Inside a 10 Gb/s cable plug, fine wires are soldered to a circuit card. Their joints must not be flexed during assembly or by vibration. Datum: cage stop, plug's underside, mid-width; x toward the nose, z up, in mm.
- Card: top face z 3.25, 10.8 wide, from x 18 to beyond 35.
- Two foil-wrapped pairs, 3.7 wide and 1.6 high, lie flat on it, centred at y −2.2 and 2.6, and end at x 27.5.
- From each, two Ø0.5 conductors at ±0.75 and two Ø0.3 drains at ±1.65 run down to joints that end at x 30.8.
- Lid pads press on the card's edges at x 19–21 and 32.8–35.2. The lid's underside is at z 7.6.
- Differential impedance 100 ohm, within 10 %; permittivity round the bare wires below 3.
- 0 to 70 °C, no cable pull; 200,000 a year.

Bare wires this fine would be pushed aside by ordinary injection pressure. A hot-melt polyamide flows round them at low pressure in one shot on the wired card, and stays solid at 70 °C. A grade with a permittivity of about 2.8 keeps the impedance in range by estimate; this is to be tested.

The block runs from x 24.5 to 31.6. So it grips the last 3 mm of both pairs and covers the joints by 0.8 mm, yet stays clear of the lid's pads. At 9.6 mm wide it is centred on the two pairs, slightly off the card's middle, and leaves 0.55 mm of plastic outside each. Its height of 2.3 mm puts 0.7 mm over the pairs.

The sides have 1.5° of draft and the corners are rounded to 0.4 mm, so it leaves the mould without pulling on the wires.

CAD program (FreeCAD, mm):

```python
"""Pair former. It holds the ends of the pairs and pots the bare wires and their joints."""

import math

import FreeCAD as App
import Part
from FreeCAD import Vector

CARD_Z = 2.25
CARD_T = 1
CARD_X = 18
CARD_TOP = CARD_Z + CARD_T
EDGE_R = 0.4
DRAFT_IN = 1.5
PLAY = 0.1
PAIR_W, PAIR_T, PAIR_END, PAIR_Y = 3.7, 1.6, 27.5, (-2.2, 2.6)
WIRE_D, WIRE_PITCH, WIRE_L, DRAIN_D, DRAIN_Y = 0.5, 1.5, 3.2, 0.3, 1.65
FORMER_X, FORMER_END, FORMER_Y, FORMER_W, FORMER_H = 24.5, 31.6, sum(PAIR_Y) / 2, 9.6, 2.3


def both(y):
    return (-y, y)


def flat_pairs():
    """The length of each pair that lies on the card."""
    r = PAIR_T / 2
    half = PAIR_W / 2 - r
    a, b = Vector(CARD_X, -half, CARD_TOP), Vector(CARD_X, half, CARD_TOP)
    c, d = Vector(CARD_X, half, CARD_TOP + PAIR_T), Vector(CARD_X, -half, CARD_TOP + PAIR_T)
    slot = Part.Wire([
        Part.makeLine(a, b),
        Part.Arc(b, Vector(CARD_X, half + r, CARD_TOP + r), c).toShape(),
        Part.makeLine(c, d),
        Part.Arc(d, Vector(CARD_X, -half - r, CARD_TOP + r), a).toShape(),
    ])
    pair = Part.Face(slot).extrude(Vector(PAIR_END - CARD_X, 0, 0))
    return [pair.translated(Vector(0, y, 0)) for y in PAIR_Y]


def make_wire(d):
    """A bare wire from the end of its pair straight down onto its pad, with its solder."""
    low = d / 2 + PLAY / 2
    slope = math.atan2(PAIR_T / 2 - low, 1.2 - 0.4)
    tangent = WIRE_D * math.tan(slope / 2)
    upper = Vector(0.4 - tangent, 0, PAIR_T / 2 - WIRE_D)
    lower = Vector(1.2 + tangent, 0, low + WIRE_D)
    top, mid, end = [Vector(WIRE_D * math.sin(a), 0, WIRE_D * math.cos(a)) for a in (0, slope / 2, slope)]
    path = Part.Wire([
        Part.makeLine(Vector(0, 0, PAIR_T / 2), upper + top),
        Part.Arc(upper + top, upper + mid, upper + end).toShape(),
        Part.makeLine(upper + end, lower - end),
        Part.Arc(lower - end, lower - mid, lower - top).toShape(),
        Part.makeLine(lower - top, Vector(WIRE_L, 0, low)),
    ])
    profile = Part.Wire(Part.makeCircle(d / 2, Vector(0, 0, PAIR_T / 2), Vector(1, 0, 0)))
    bare = path.makePipeShell([profile], True, False)
    solder = Part.makeBox(WIRE_L + PLAY - 1.2, d + 2 * PLAY, d / 2, Vector(1.2, -d / 2 - PLAY, 0))
    return bare.fuse(solder)


def wire_places(spread):
    return [Vector(PAIR_END, y + dy, CARD_TOP) for y in PAIR_Y for dy in both(spread)]


def outline(r, z):
    """The outline of the former at height z, with corners of radius r about fixed centres."""
    x0, x1 = FORMER_X + EDGE_R, FORMER_END - EDGE_R
    y0, y1 = [FORMER_Y + dy for dy in both(FORMER_W / 2 - EDGE_R)]
    centres = [Vector(x1, y1, z), Vector(x0, y1, z), Vector(x0, y0, z), Vector(x1, y0, z)]
    edges = []
    for i, centre in enumerate(centres):
        turn = Vector(-r, 0, 0) if i == 1 else Vector(r, 0, 0) if i == 3 else Vector(0, r if i == 0 else -r, 0)
        edges.append(Part.makeCircle(r, centre, Vector(0, 0, 1), 90 * i, 90 * i + 90))
        side = Vector(0, r, 0) if i == 0 else Vector(-r, 0, 0) if i == 1 else Vector(0, -r, 0) if i == 2 else turn
        edges.append(Part.makeLine(centre + side, centres[(i + 1) % 4] + side))
    return Part.Wire(edges)


top_r = EDGE_R - FORMER_H * math.tan(math.radians(DRAFT_IN))
former = Part.makeLoft([outline(EDGE_R, CARD_TOP), outline(top_r, CARD_TOP + FORMER_H)], True, True)
for pair in flat_pairs():
    former = former.cut(pair)

for d, spread in ((WIRE_D, WIRE_PITCH / 2), (DRAIN_D, DRAIN_Y)):
    wire = make_wire(d)
    for place in wire_places(spread):
        former = former.cut(wire.translated(place))

result = former.removeSplitter()
Part.show(result)
```
